This wall closes the front of a lift-out cage in a server and keeps fingers off four fans, each in a module 49.4 x 98.9 x 133 deep that is pushed in from the open side with up to 50 N. With x from the chassis front, y from the open side and z from the ground, the wall's middle plane is x = 205; modules start at x = 205.8 and y = 30, centred at z = 83.9, 184.3, 284.7 and 385.1, with fan axes at y = 113 and 8 x 14 plugs leaving the inner end at x = 230.5, 20 below each centre. Three dividers at z = 134.1, 234.5 and 334.9 bring tabs 10 x 1 at y = 40 and 135, end plates with inner faces at z = 34.2 and 434.8 have 3.3 holes at x = 197, y = 65 and 115, and two foam pads need a seat at y = 30, x = 193 to 203; 20,000 a year.

One folded sheet can be guard, stop and joint at once, so I use 1.5 mm galvanised steel of grade HX260LAD, pierced and blanked from coil, then folded and brushed on its edges.

Nine slots of 86 x 8 face each fan. They are narrower than a finger and leave bars of 1.8, so most of the fan's opening stays free. The inner edge turns 47 under the modules and stops them. A 50 N push acts 25.75 from the wall, and over a 100 wide strip the bend sees 50 x 25.75 / (100 x 1.5² / 6) = 34 MPa. The same moment runs on into the wall, where nine slots leave only 100 - 9 x 8 = 28 of that strip: 50 x 25.75 / (28 x 1.5² / 6) = 123 MPa. A 1 mm sheet would see 50 x 25.5 / (28 x 1² / 6) = 273 MPa there, while plain galvanised steel can yield from 140. Behind the first and last module the turned edge ends inside a slot, so only eight bars and half the bridge to the next module take the push, 8 x 1.8 + 7 = 21.4 of metal: 50 x 25.75 / (21.4 x 1.5² / 6) = 160 MPa. That is too much for plain galvanised steel, but HX260LAD yields from 260.

The thickness beyond 1 mm lies forward, away from the modules, so the wall's middle plane is at x = 204.75. At the brief's 205 the modules would keep a gap of only 0.05, not 0.3. The back of the inner edge reaches y = 164.8, and I ask the designer of the foam baffle that is glued to it to start the foam there, 0.5 farther in. Windows of 11 x 17 let the plugs through with 1.5 a side.

The open edge turns forward by up to 13.5, which stiffens it and seats the foam pads. Flanges 15 long at top and bottom lie on the end plates for rivets. Slots of 10.3 x 1.3 locate the divider tabs. They are narrower than the sheet is thick, so their punches are guided in the stripper.

CAD program (CadQuery, mm):

```python
"""Front fan wall."""

import cadquery as cq

T = 1.5  # the bars between the slots carry the push on a module
THIN = 1  # the cage's other sheets
H = T / 2
BEND = 1 + H  # middle radius of a bend; the inside radius of 1 clears the modules' corners
RELIEF = BEND + H  # a free edge stands so far behind the flange beside it
EDGE = 0.2  # break of the cut edges that a hand meets; a panel is blanked without it, then brushed
FLANGE, LAP = 15, 8  # width of a riveted flange, and its line of rivets
RIVET_HOLE = 3.3
FAN_WALLS, FAN_TOP, FAN_DEPTH, FAN_PITCH, FAN_MIDDLE = (205, 256, 307), 30, 133, 100.4, 234.5
FAN_ROWS = [FAN_MIDDLE + FAN_PITCH * (i - 1.5) for i in range(4)]
FAN_PARTS = [FAN_MIDDLE + FAN_PITCH * (i - 2) for i in range(5)]  # ends and dividers
MODULE = (49.4, 98.9)
FAN_Y = 83
PLUG, PLUG_Z = (8, 14), -20  # off centre, so that the plug of a module that is turned round stops on this wall's inner flange
DIVIDER_TABS = (40, 135)

x = FAN_WALLS[0] + (THIN - T) / 2  # the face toward the modules stays where a thin sheet has it
FAN_HEADERS = [(x + H + 0.3 + MODULE[0] / 2, z + PLUG_Z) for z in FAN_ROWS]
CAGE_RIVETS = [(FAN_WALLS[0] - LAP, y) for y in (65, 115)]
lip = [(9, 45), (11, 48), (13.5, 65), (13.5, 408), (11, 424), (9, 427)]

low, high, foot = FAN_PARTS[0] + (THIN + T) / 2, FAN_PARTS[4] - (THIN + T) / 2, FAN_TOP + FAN_DEPTH + H + 0.3
front = FAN_TOP + H
inner, outer = BEND - H, BEND + H  # radii of the two faces of a bend
fold_height = lip[-1][1] - lip[0][1]
flange_start, flange_length = 55, 70

wall = cq.Workplane("XY").box(
    T, foot - front - 2 * RELIEF, high - low - 2 * RELIEF
).translate((x, (front + foot) / 2, (low + high) / 2))

# front lip and rear flange
wall = wall.union(
    cq.Workplane("XY", origin=(0, 0, lip[0][1]))
    .moveTo(x - 4, front - H)
    .lineTo(x - BEND, front - H)
    .tangentArcPoint((outer, outer))
    .lineTo(x + H, foot - BEND)
    .tangentArcPoint((inner, inner))
    .lineTo(x + 47, foot - H)
    .lineTo(x + 47, foot + H)
    .lineTo(x + BEND, foot + H)
    .tangentArcPoint((-outer, -outer))
    .lineTo(x - H, front + BEND)
    .tangentArcPoint((-inner, -inner))
    .lineTo(x - 4, front + H)
    .close()
    .extrude(fold_height)
)

# riveted flanges at the ends of the cage
wall = wall.union(
    cq.Workplane("XZ", origin=(0, flange_start, 0))
    .moveTo(x - FLANGE, low - H)
    .lineTo(x - BEND, low - H)
    .tangentArcPoint((outer, outer))
    .lineTo(x + H, high - BEND)
    .tangentArcPoint((-outer, outer))
    .lineTo(x - FLANGE, high + H)
    .lineTo(x - FLANGE, high - H)
    .lineTo(x - BEND, high - H)
    .tangentArcPoint((inner, -inner))
    .lineTo(x - H, low + BEND)
    .tangentArcPoint((-inner, -inner))
    .lineTo(x - FLANGE, low + H)
    .close()
    .extrude(-flange_length)
)

wall = wall.union(
    cq.Workplane("XZ", origin=(0, front, 0))
    .polyline([(x - 3, lip[0][1]), *[(x - u, z) for u, z in lip], (x - 3, lip[-1][1])])
    .close()
    .extrude(H, both=True)
)

# windows for the plugs
wall = wall.cut(
    cq.Workplane("XZ", origin=(0, foot, 0))
    .pushPoints(FAN_HEADERS)
    .rect(PLUG[0] + 3, PLUG[1] + 3)
    .extrude(T, both=True)
    .edges("|Y")
    .fillet(1)
)

# slots that keep a finger from the blades
wall = wall.cut(
    cq.Workplane("YZ", origin=(x, 0, 0))
    .pushPoints([(FAN_TOP + FAN_Y, z + 9.8 * i) for z in FAN_ROWS for i in range(-4, 5)])
    .rect(86, 8)
    .extrude(T, both=True)
)


def is_cut_edge(edge):
    """Neither a corner across the sheet nor a line where a bend begins."""
    length = edge.Length()
    bend_line = abs(edge.Center().x - x) < 2 and any(
        abs(length - size) < 0.01 for size in (fold_height, flange_length)
    )
    return abs(length - T) > 0.01 and not bend_line


wall = wall.edges().filter(is_cut_edge).chamfer(EDGE)

# rivet holes through both end flanges
wall = wall.cut(
    cq.Workplane("XY", origin=(0, 0, low - T))
    .pushPoints(CAGE_RIVETS)
    .circle(RIVET_HOLE / 2)
    .extrude(high - low + 2 * T)
)

# slots for the tabs of the dividers
wall = wall.cut(
    cq.Workplane("YZ", origin=(x, 0, 0))
    .pushPoints([(y, z) for y in DIVIDER_TABS for z in FAN_PARTS[1:4]])
    .rect(10.3, 1.3)
    .extrude(T, both=True)
)

result = wall
```
